- Fills the gap in a spinning motor drum between its magnet ring and the lip of its end bell, and lets the cooling air out.
- The gap is 17 mm high. The drum is 136 mm outside on both sides of it.
- Inside the gap runs the bell's spigot, 131.96 mm across. It has 24 radial vents of 13 mm, evenly spaced at mid-height, which must stay fully open.
- It turns with the drum at up to 2,750 rpm and carries no load from the magnets or the rotor.
- Warm air from the windings, rain, vibration.
- Four motors per aircraft; 160 a year.

Only its own weight loads this ring. At 2,750 rpm its rim moves at about 20 m/s, and even with the windows cut out the hoop stress stays below 2 MPa. Metal would only add mass at the largest radius, so it is PA12, printed from powder and dyed, with no paint to throw off balance.

The bore is 132.2 mm, which slips over the spigot with room for a film of adhesive. The outside is flush with the drum, which leaves a wall of 1.9 mm.

Each vent gets a square window of 13 mm with 2 mm corners, so the ring hides next to nothing of the round hole behind. Bands of 2 mm remain above and below, and webs of over 4 mm stand between the windows.

The model, in CadQuery:

```python
"""Cooling ring."""

import cadquery as cq

DRUM_D = 136
DRUM_BORE = 132
RING_Z = (63, 103)
BELL_LIP_Z = 120
BELL_VENTS = 24
BELL_VENT_D = 13

wall = (DRUM_D - DRUM_BORE) / 2 - 0.1

result = (
    cq.Workplane("XY", origin=(0, 0, RING_Z[1]))
    .circle(DRUM_D / 2)
    .circle(DRUM_D / 2 - wall)
    .extrude(BELL_LIP_Z - RING_Z[1])
)

vent = (
    cq.Workplane("YZ", origin=(60, 0, (RING_Z[1] + BELL_LIP_Z) / 2))
    .rect(BELL_VENT_D, BELL_VENT_D)
    .extrude(DRUM_D / 2 + 1 - 60)
    .edges("|X")
    .fillet(2)
)

for k in range(BELL_VENTS):
    result = result.cut(vent.rotate((0, 0, 0), (0, 0, 1), 360 * k / BELL_VENTS))
```
